Running on a fixed 1.0 mm hardened pin, this pinion passes the first reduction of a micro servo on to the second. Heights are from the gear deck, on which it turns. A brass wheel, 0.7 mm wide with a 2.0 mm bore, must be fixed to it at 0.2 to 0.9 mm. It drives a 27-tooth steel wheel of module 0.3, 20°, shifted -0.6, at 5.1 mm centres and 1.2 to 2.1 mm height, with a ratio of 27:7. Another gear on the same pin rests on its top at 2.2 mm. It carries about 9 N mm at stall and turns at up to 5,700 rpm in grease; yearly need is 20,000.

Seven teeth follow from the ratio, shifted +0.6 so that they are not undercut. Their root circle is 1.71 mm, leaving 0.34 mm of wall round the 1.03 mm bore. Case-hardened 16MnCr5 gives this thin pinion hard teeth and a hard running bore over a tougher core.

It is turned and hobbed along its full 2.2 mm length. The lower teeth are then turned down to 2.02 mm, so the wheel presses onto their stubs and stops against the full teeth. This needs no separate hub. Plain 1.6 mm collars, 0.2 mm long below and 0.1 mm above, take the end contact instead of tooth edges. The full teeth run from 0.9 to 2.1 mm and cover the whole width of the driven wheel.

CAD program (build123d, mm):

```python
"""First pinion."""

import math
from build123d import *

CEILING = 25.35
DECK_TOP = 16.5
HOOD_TOP = 19.25
STAGES = [(0.3, 7, 27, 0.04), (0.3, 7, 27, 0.03), (0.3, 7, 27, 0.025), (0.3, 8, 29, 0.015)]
PRESSURE_ANGLE, SHIFT, TOPPING = 20, 0.6, 0.2
PIN_D = 1
SECOND_PIN_D = 0.8
BORE_PLAY, PRESS = (0.03, 0.03, 0.025), 0.02  # before the wheels are pressed on; the third gear's play shows at the horn, the others' is geared down
END_PLAY, WHEEL_GAP = 0.1, 0.3  # all the float on a pin, and the room between wheels that pass over each other
WHEEL_W, WHEEL_BORE = (0.7, 0.9, 1.4), (2, 2, 2.5)  # first, second and third wheel
CUP_WEB = 0.8
COLLAR_D, COLLAR, TOP_COLLAR = 1.6, 0.2, 0.1  # each pinion ends in plain round thrust collars
SEAT_L = (WHEEL_W[0], CUP_WEB, WHEEL_W[2])
FIRST_WHEEL_Z = DECK_TOP + COLLAR
SECOND_WHEEL_Z = FIRST_WHEEL_Z + WHEEL_W[0] + WHEEL_GAP
CUP_H = HOOD_TOP + COLLAR + CUP_WEB - SECOND_WHEEL_Z
THIRD_WHEEL_Z = SECOND_WHEEL_Z + CUP_H + WHEEL_GAP
OUTPUT_Z = THIRD_WHEEL_Z + WHEEL_W[2] + WHEEL_GAP
POST_Z = OUTPUT_Z
PINION_Z = (DECK_TOP, HOOD_TOP, SECOND_WHEEL_Z + WHEEL_W[1] + END_PLAY)
PINION_L = (PINION_Z[2] - DECK_TOP, POST_Z - END_PLAY - HOOD_TOP, CEILING - END_PLAY - PINION_Z[2])
COLLAR_L = (COLLAR, COLLAR, THIRD_WHEEL_Z - PINION_Z[2])  # the third's reaches down, so that its load enters the pin near the deck


def level(z):
    return Plane.XY.offset(z)


def under(z):
    """The same level, looking down."""
    return Plane((0, 0, z), x_dir=(1, 0, 0), z_dir=(0, 0, -1))


def polar(radius, angle):
    return radius * math.cos(math.radians(angle)), radius * math.sin(math.radians(angle))


def tip_d(module, teeth, shift):
    """Pinions are topped, so that their shifted teeth keep a land."""
    return module * (teeth + 2 + 2 * shift - (2 * TOPPING if shift > 0 else 0))


def pinion_of(stage):
    """Module, teeth, shift and backlash. The wheel takes all the backlash of a mesh."""
    return STAGES[stage][0], STAGES[stage][1], SHIFT, 0


def gear_outline(module, teeth, shift, backlash):
    """Involute spur teeth, the first one on +x."""
    alpha = math.radians(PRESSURE_ANGLE)
    base, tip, root = module * teeth / 2 * math.cos(alpha), tip_d(module, teeth, shift) / 2, module * (teeth / 2 - 1.25 + shift)
    foot = max(base, root)

    def flank(radius, side):
        roll = math.acos(min(base / radius, 1))
        half = (math.pi / 2 + 2 * shift * math.tan(alpha) - backlash / module) / teeth + math.tan(alpha) - alpha - math.tan(roll) + roll
        return polar(radius, side * math.degrees(half))

    with BuildSketch(mode=Mode.PRIVATE) as tooth:
        with BuildLine():
            for side in (-1, 1):
                for start, end in ((foot, (3 * foot + tip) / 4), ((3 * foot + tip) / 4, tip)):
                    ThreePointArc(*[flank(r, side) for r in (start, (3 * start + 2 * end) / 5, end)])
            ThreePointArc(flank(tip, -1), (tip, 0), flank(tip, 1))
            Polyline(flank(foot, -1), flank(0.9 * root, -1), flank(0.9 * root, 1), flank(foot, 1))
        make_face()
    with BuildSketch(mode=Mode.PRIVATE) as outline:
        Circle(root)
        with PolarLocations(0, teeth):
            add(tooth.sketch)
    return outline.sketch


def pinion_bore(gear):
    return (PIN_D, SECOND_PIN_D, PIN_D)[gear] + BORE_PLAY[gear]


gear = 0

with BuildPart() as pinion:
    extrude(gear_outline(*pinion_of(gear + 1)), amount=PINION_L[gear])
    with BuildSketch():
        Circle(WHEEL_BORE[gear])
        Circle((WHEEL_BORE[gear] + PRESS) / 2, mode=Mode.SUBTRACT)
    extrude(amount=COLLAR_L[gear] + SEAT_L[gear], mode=Mode.SUBTRACT)
    for end, length in ((level(0), COLLAR_L[gear]), (under(PINION_L[gear]), TOP_COLLAR)):
        with BuildSketch(end):
            Circle(WHEEL_BORE[gear])
            Circle(COLLAR_D / 2, mode=Mode.SUBTRACT)
        extrude(amount=length, mode=Mode.SUBTRACT)
    Hole(pinion_bore(gear) / 2)

result = pinion.part
```
